- Ties the two side rails of a robot's lifting frame together at mid-length, and carries a small sensor hub.
- Rails: steel, 80 mm high, inner faces 376 mm apart, tops level with the deck's underside.
- Datum: middle of the span, and the deck's underside.
- Hub: hangs below, 20 mm deep, 110 g, two M4 screws at -54 and +34 mm along the span.
- Two M3 screw tips come down to the deck's underside at ±75 mm along, 7 mm forward of the middle; leave them room.
- With the deck down, a lid lies 81 mm below the datum. A cable loop needs 25 mm between hub and lid.
- Load: a third of a 1.3 kN sideways pull between the rails, 430 N.
- 40 a year.

Height decides this one: 81 mm less 20 for the hub and 25 for the cable leaves 36. A 40 x 30 x 3 mm box section laid flat uses 30 and leaves 31 for the cable.

Strength is no question. 430 N over 360 mm² is about 1 MPa. I take a closed section because it also resists twist between the rails, and S355 because it is welded to steel rails.

The piece is sawn to 376 mm and drilled in a jig. The 3 mm wall gives an M4 thread four turns, enough for a hub of 110 g, so its two holes are tapped straight into the lower wall and need no nuts inside the tube. In the upper wall two 6 mm holes, at ±75 mm and 7 mm off the middle, keep the M3 tips from touching steel.

The model, in CadQuery:

```python
"""Middle tube. Drawn about the centre of its section, 15 mm below the deck's underside; x runs along the span to the robot's left, and -y is forward."""

import cadquery as cq


def four(x, y, about=(0, 0)):
    return [(about[0] + i * x, about[1] + j * y) for j in (-1, 1) for i in (-1, 1)]


def moved(points, by):
    return [(x + by[0], y + by[1]) for x, y in points]


HATCH_X = 199
HATCH_SCREWS = four(150, 183, (HATCH_X, 0)) + four(192, 75, (HATCH_X, 0))
RAIL_Y = 208
TUBE_W = 40
TUBE_H = 30
TUBE_WALL = 3
TUBE_R = 6
HUB_Y, HUB_FEET = -10, [(-44, 0), (44, 0)]


def box_tube(length, height=TUBE_H):
    """Box section along x."""
    bore = (
        cq.Workplane("XY")
        .box(length, TUBE_W - 2 * TUBE_WALL, height - 2 * TUBE_WALL)
        .edges("|X")
        .fillet(TUBE_R - TUBE_WALL)
    )
    return cq.Workplane("XY").box(length, TUBE_W, height).edges("|X").fillet(TUBE_R).cut(bore)


CROSS_TUBE = 2 * RAIL_Y - TUBE_W

hub_holes = (
    cq.Workplane("XY", origin=(0, 0, -TUBE_H / 2))
    .pushPoints(moved(HUB_FEET, (HUB_Y, 0)))
    .circle(4 / 2)
    .extrude(TUBE_WALL)
)

# room for two hatch screws' tips
hatch_holes = (
    cq.Workplane("XY", origin=(0, 0, TUBE_H / 2))
    .pushPoints([(y, -x) for x, y in HATCH_SCREWS if x < TUBE_W / 2])
    .circle(6 / 2)
    .extrude(-TUBE_WALL)
)

result = box_tube(CROSS_TUBE).cut(hub_holes).cut(hatch_holes)
```
